A vane motor needs its chamber wall, 24 mm long between two end plates, inside a 19 mm housing bore. The rotor, 12.1 mm across on the housing's axis, turns clockwise seen from the rear; it should pass the wall with 0.05 mm at the bottom, and its five vanes may slide 1.8 mm. Angles run anticlockwise from the right, seen from the rear. Through the rear plate, air at 5 bar arrives by a 3 mm hole at 215 degrees and leaves by three at -35, 0 and 35 degrees, all 7 mm from the axis. It should enter the chamber at 215 degrees and leave around 0, spread along the length. Pins of 1.5 mm, 8 mm below the axis, enter 2.3 mm at the front and 3.5 mm at the rear. Oil mist lubricates the vanes at up to 30,000 rpm. Quantity: 1,500 yearly.

Rotor, stroke and gap fix the bore: 12.1 + 1.8 + 2 x 0.05 = 14 mm, with its centre half the stroke, 0.9 mm, above the axis. The outside is 18.98 mm, so the thinnest plain wall, at the top, is 1.6 mm. Vanes rub here without pause, so the part is of bearing steel 100Cr6: turned, bored off centre, milled, hardened, ground and honed.

Air runs along the outside, where the housing closes the channels. A groove 4 mm wide feeds three 3 mm ports at 215 degrees. A flat 8 mm from the axis collects exhaust from three slots, 9 x 3 mm. Both channels are open at the rear and closed at the front.

Ports and slots sit 8, 16 and 24 mm from the front. The last of each is cut half open by the rear face and meets the plate's holes directly. Lands 5 mm wide between them carry the vanes across. Two 1.6 mm blind holes take the pins.

CAD program (build123d, mm):

```python
"""Cylinder."""

from build123d import *

EDGE = 0.3
PILOT_PLAY = 0.02
FRONT_BEARING = (6, 13, 5)  # 686
NOSE_L = 24.5
SPIGOT_L = 9
TAIL_BEARING_SINK = 1
STACK_D = 19
COVER_H = 2
COVER_GAP = 0.3
LOCK_NUT_L = 3.5
GEAR_W = 6
GEAR_FLOAT = 0.1
KEYWAY_DEPTH = 1.7
CARRIER_T = 5
CARRIER_COLLAR_L = 0.5
HUB_L = 9.5
HUB_GAP = 0.5
THRUST_L = 4
THRUST_BOSS_L = 2
BORE_D = 14
ECCENTRICITY = 0.9
CYLINDER_L = 24
WEB = 1
PORT_D = 3
PORT_STEP = 8
INLET_ANGLE = 215
GROOVE_W, GROOVE_R, FLAT_R, FLAT_Z, EXHAUST_SLOT_L = 4, 7.7, 8, 3, 9
PIN_L = 12
PIN_R = 8
PIN_HOLE_D = 1.6
PIN_DEPTH = 3.8
NOSE_X = COVER_H + COVER_GAP
SEAM_X = NOSE_X + NOSE_L
LOCK_NUT_X = SEAM_X + SPIGOT_L - TAIL_BEARING_SINK
TANG_X = LOCK_NUT_X + LOCK_NUT_L
CARRIER_X = TANG_X + HUB_GAP
RING_X = CARRIER_X + HUB_L
PLANET_X = RING_X + CARRIER_COLLAR_L + CARRIER_T + GEAR_FLOAT
THRUST_X = PLANET_X + GEAR_W + GEAR_FLOAT
FRONT_PLATE_X = THRUST_X + THRUST_L
CYLINDER_X = FRONT_PLATE_X + FRONT_BEARING[2] + WEB


def steps(z, *lands):
    """A stepped profile that starts at z; each land is (diameter, z of its end)."""
    points = []
    for d, end in lands:
        points += [(d, z), (d, end)]
        z = end
    return points


def chamfered(profile, front=EDGE, rear=EDGE):
    """The profile with its two ends chamfered; negative sizes for a bore."""
    (d0, z0), *middle, (d1, z1) = profile
    start = [(d0 - 2 * front, z0)] * bool(front) + [(d0, z0 + abs(front))]
    return start + middle + [(d1, z1 - abs(rear))] + [(d1 - 2 * rear, z1)] * bool(rear)


def half_section(outside, inside=None):
    inside = inside or [(0, outside[0][1]), (0, outside[-1][1])]
    with BuildSketch(Plane.XZ) as section:
        Polygon(*dict.fromkeys((d / 2, z) for d, z in inside + outside[::-1]), align=None)
    return section.sketch


PILOT_D = STACK_D - PILOT_PLAY  # the cylinder's outside diameter
RING_L = THRUST_X + THRUST_BOSS_L - RING_X
PORT_ZS = (PORT_STEP, 2 * PORT_STEP, CYLINDER_L)
FRONT_PIN_X = RING_X + RING_L - KEYWAY_DEPTH
FRONT_PIN_DEPTH = FRONT_PIN_X + PIN_L + EDGE - CYLINDER_X
CYLINDER_OUT = chamfered(steps(0, (PILOT_D, CYLINDER_L)), EDGE, 0)

with BuildPart() as cylinder:
    revolve(half_section(CYLINDER_OUT), Axis.Z)
    with Locations((0, ECCENTRICITY)):
        Hole(BORE_D / 2)
    inlet = Plane.YZ.rotated((0, 0, INLET_ANGLE))
    with BuildSketch(inlet.offset(GROOVE_R)):  # inlet groove
        with Locations((0, CYLINDER_L)):
            SlotCenterToCenter(2 * (CYLINDER_L - PORT_STEP), GROOVE_W, rotation=90)
    extrude(amount=GROOVE_W, mode=Mode.SUBTRACT)
    with BuildSketch(inlet):  # inlet ports
        with Locations(*[(0, z) for z in PORT_ZS]):
            Circle(PORT_D / 2)
    extrude(amount=PILOT_D, mode=Mode.SUBTRACT)
    with Locations((FLAT_R, 0, FLAT_Z)):  # exhaust flat
        Box(PILOT_D, PILOT_D, CYLINDER_L, align=(Align.MIN, Align.CENTER, Align.MIN), mode=Mode.SUBTRACT)
    with BuildSketch(Plane.YZ):  # exhaust slots
        with Locations(*[(ECCENTRICITY, z) for z in PORT_ZS]):
            SlotOverall(EXHAUST_SLOT_L, PORT_D)
    extrude(amount=PILOT_D, mode=Mode.SUBTRACT)
    with Locations(Location((0, -PIN_R, 0), (180, 0, 0))):
        Hole(PIN_HOLE_D / 2, FRONT_PIN_DEPTH)
    with Locations((0, -PIN_R, CYLINDER_L)):
        Hole(PIN_HOLE_D / 2, PIN_DEPTH)

result = cylinder.part
```
